Two of these, one per chain, pull the belt of a chip conveyor; that makes 300 a year.

**Chain:** pitch 63 mm, rollers 30 mm in diameter, 10 mm between the inner plates. It arrives and leaves on level tracks whose pin lines are 126 mm apart, with the shaft midway. The belt's hinges bend 62° at most. Wrapped round, the link plates come within 43 mm of the shaft's axis.

**Shaft:** 30 mm h6, with a key 8 × 7 × 56 mm sunk 4 mm deep. From the chain's middle plane the key reaches 2 mm outward and 54 mm toward the machine's centreline. Inward there is free length; outward, the casing wall is 41 mm away. The part must not creep along the shaft.

**Load:** 210 N m when the drive's clutch slips, at worst all on one chain, in either direction. The shaft turns at 8 rpm in coolant mist and fine chips.

Pin lines 126 mm apart call for a pitch circle of 126 mm. At a pitch of 63 mm that is exactly six teeth, which bend each hinge by 60° of the 62° allowed.

It is turned from C45. The teeth are milled and induction hardened against grit, the keyway is broached and the bore ground. The teeth are 8.5 mm wide and narrow to about 6 mm at the tips, to lead into the 10 mm chain. Their seats have a radius of 16 mm, for rollers of 15 mm radius.

The hub points inward, where there is length, and is 60 mm in diameter, well inside the link plates. At 60 mm overall it covers the whole key. With 210 N m on one sprocket the key's side carries 14 kN over about 48 × 3.1 mm, or 94 MPa. The keyway's corners have 0.5 mm radii against cracks in the quench. Two M8 set screws, one on the key and one on the shaft, stop it creeping.

The part in FreeCAD (millimetres):

```python
"""Sprocket. The teeth lie about z = 0, the hub points to +z, the keyway to +y"""

import math
import FreeCAD as App
import Part
from FreeCAD import Vector

PITCH = 63
TEETH = 6
PITCH_R = PITCH / 2 / math.sin(math.pi / TEETH)
SHAFT_D = 30
KEY_W = 8
KEY_H = 7
KEY_SEAT = 4
KEY_ROOF = 3.3
KEYWAY_R = 0.5  # against cracks in the quench
TOOTH_W, TIP_R, TIP_HALF, SEAT_R, SEAT_OUT = 8.5, 73, 7, 16, 0.7  # DIN 8196, with pitch line clearance; TIP_HALF in degrees
HUB_D = 60
HUB_L = 60
HUB_FILLET = 1
SET_SCREW_AT = 26
TOOTH_LEAD = (8, 1.2)
TO_HEAD = App.Rotation(Vector(0, 1, 0), 90)
SIDES = (-1, 1)
Z = Vector(0, 0, 1)


def polar(r, degrees, about=Vector(0, 0, 0)):
    return about + Vector(r * math.cos(math.radians(degrees)), r * math.sin(math.radians(degrees)), 0)


def outline(*points):
    corners = [Vector(0, r, z) for r, z in points]
    return Part.Face(Part.makePolygon(corners + corners[:1]))


SET_SCREWS = {90: SHAFT_D / 2 - KEY_SEAT + KEY_H, 0: SHAFT_D / 2}  # by their angles, the radii at which they bear: on the key, and on the shaft


def keyway():
    slot = Part.makeBox(KEY_W, SHAFT_D / 2 + KEY_ROOF, 2 * HUB_L, Vector(-KEY_W / 2, 0, -HUB_L))
    return slot.makeFillet(KEYWAY_R, [e for e in slot.Edges if e.Length > HUB_L])


def tangent_arc(start, end, tangent):
    chord = end - start
    to_middle = tangent + chord * (1 / chord.Length)
    middle = start + to_middle * (chord.Length ** 2 / 2 / to_middle.dot(chord))
    return Part.Arc(start, middle, end).toShape()


def sprocket_teeth():
    half = 180 / TEETH
    edges = []
    for k in range(TEETH):
        a = 90 + 2 * half * k
        centre = polar(PITCH_R + SEAT_OUT, a)
        seat = [polar(SEAT_R, a + turn, centre) for turn in (240, 180, 120)]
        edges += [
            tangent_arc(seat[0], polar(TIP_R, a - half + TIP_HALF), polar(1, a - 30)),
            Part.Arc(*seat).toShape(),
            tangent_arc(seat[2], polar(TIP_R, a + half - TIP_HALF), polar(1, a + 30)),
            Part.Arc(*[polar(TIP_R, a + half + turn) for turn in (-TIP_HALF, 0, TIP_HALF)]).toShape(),
        ]
    return Part.Face(Part.Wire(edges))


run, fall = TOOTH_LEAD
low, top = -TOOTH_W / 2, HUB_L - TOOTH_W / 2
sprocket = sprocket_teeth().translated(Vector(0, 0, low)).extrude(Vector(0, 0, TOOTH_W))

# the tips narrow, to lead into the chain
lead = outline(*[(r, s * z) for s in SIDES for r, z in [(0, TOOTH_W / 2), (TIP_R - run, TOOTH_W / 2), (TIP_R + run, TOOTH_W / 2 - 2 * fall)][::-s]])
sprocket = sprocket.common(lead.revolve(Vector(0, 0, 0), Z, 360)).removeSplitter()

sprocket = sprocket.fuse(Part.makeCylinder(HUB_D / 2, top)).removeSplitter()
hub_edges = [e for e in sprocket.Edges if isinstance(e.Curve, Part.Circle) and abs(e.Curve.Radius - HUB_D / 2) < 1e-4]
sprocket = sprocket.makeFillet(HUB_FILLET, [e for e in hub_edges if abs(e.CenterOfMass.z - TOOTH_W / 2) < 1e-4])
sprocket = sprocket.makeChamfer(1, [e for e in sprocket.Edges if abs(e.CenterOfMass.z - top) < 1e-4])

# the bore, with a chamfer of 1 at both ends
r = SHAFT_D / 2
bore = outline((0, low - 1), (r + 2, low - 1), (r, low + 1), (r, top - 1), (r + 2, top + 1), (0, top + 1))
sprocket = sprocket.cut(bore.revolve(Vector(0, 0, 0), Z, 360))
sprocket = sprocket.cut(keyway())

for a in SET_SCREWS:  # M8
    screw = Part.makeCylinder(4, HUB_D)
    screw.Placement = App.Placement(Vector(0, 0, SET_SCREW_AT), App.Rotation(Z, a) * TO_HEAD)
    sprocket = sprocket.cut(screw)

result = sprocket
Part.show(result)
```
